A one-pole breaker sits on its back, lever up, in a shallow box on the rear wall of a battery module. This piece holds it. Datum: the wall's outer face below the breaker's middle, at case underside level; x sideways, y out from the wall, z up, mm.
- The breaker clips to the rims of an IEC 60715 rail, 35 x 1.5; here the rail's lower face is at z 8. It is 17.5 wide (along y), 81 long, with shoulders at z 54 and above them a nose 45 wide.
- The box's back has its inner face at y 20.8. The breaker must not slide off.
- The wall has M3 threads at (±32, z 60).
- It bears the thumb's push on the lever and the pull of stiff 6 mm² wires.
- Indoors; 1,000 a year.

The breaker grips only the two rims of a rail, so a flat tongue 35 mm wide and 1.5 mm thick serves as well as a top-hat section and takes less height. Tongue and wall plate are one piece with one bend. I choose galvanised sheet of 1.5 mm and leave it unpainted, since a coat would thicken the section that the clip has to fit. It is laser cut, folded and tumbled.

The tongue reaches 19 mm from the wall. The bend's inside radius ends at 3 mm, so the breaker sits from there to 20.5 mm, just short of the box's back. Plate and box are its end stops, and no clamp is needed.

The plate is 76 mm wide and rises to z 66. Its two screws lie above the breaker's shoulders and beside its nose, where a driver reaches them with the breaker in place.

CAD program (CadQuery, mm):

```python
"""Breaker rail. The plate and the back of the port box are the breaker's end stops."""

import cadquery as cq

RAIL_T = 1.5
ROUND = 4
CLEAR = {3: 3.6, 4: 4.8, 5: 5.3}  # clearance holes by screw size; M3 here
BREAKER = (81, 17.5, 68)
BREAKER_Z = 4
RAIL_W, RAIL_UP, RAIL_SCREW_X, RAIL_SCREW_Z = 35, 4, 32, 60  # the rims of an IEC 60715 rail 35 x 1.5, as a flat tongue
BOTH = (-1, 1)

low = BREAKER_Z + RAIL_UP
bend = 2 * RAIL_T  # outer radius of the bend
reach = BREAKER[1] + RAIL_T

plate = (
    cq.Workplane("XZ", origin=(0, 0, low + bend))
    .rect(2 * RAIL_SCREW_X + 12, RAIL_SCREW_Z + 6 - low - bend, centered=(True, False))
    .extrude(-RAIL_T)
    .edges("|Y")
    .fillet(ROUND)
)

tongue = (
    cq.Workplane("YZ")
    .moveTo(0, RAIL_SCREW_Z)
    .lineTo(0, low + bend)
    .tangentArcPoint((bend, low), relative=False)
    .lineTo(reach, low)
    .lineTo(reach, low + RAIL_T)
    .lineTo(bend, low + RAIL_T)
    .tangentArcPoint((RAIL_T, low + bend), relative=False)
    .lineTo(RAIL_T, RAIL_SCREW_Z)
    .close()
    .extrude(RAIL_W / 2, both=True)
)

holes = (
    cq.Workplane("XZ")
    .pushPoints([(s * RAIL_SCREW_X, RAIL_SCREW_Z) for s in BOTH])
    .circle(CLEAR[3] / 2)
    .extrude(2 * RAIL_T, both=True)
)

result = plate.union(tongue).cut(holes)
```
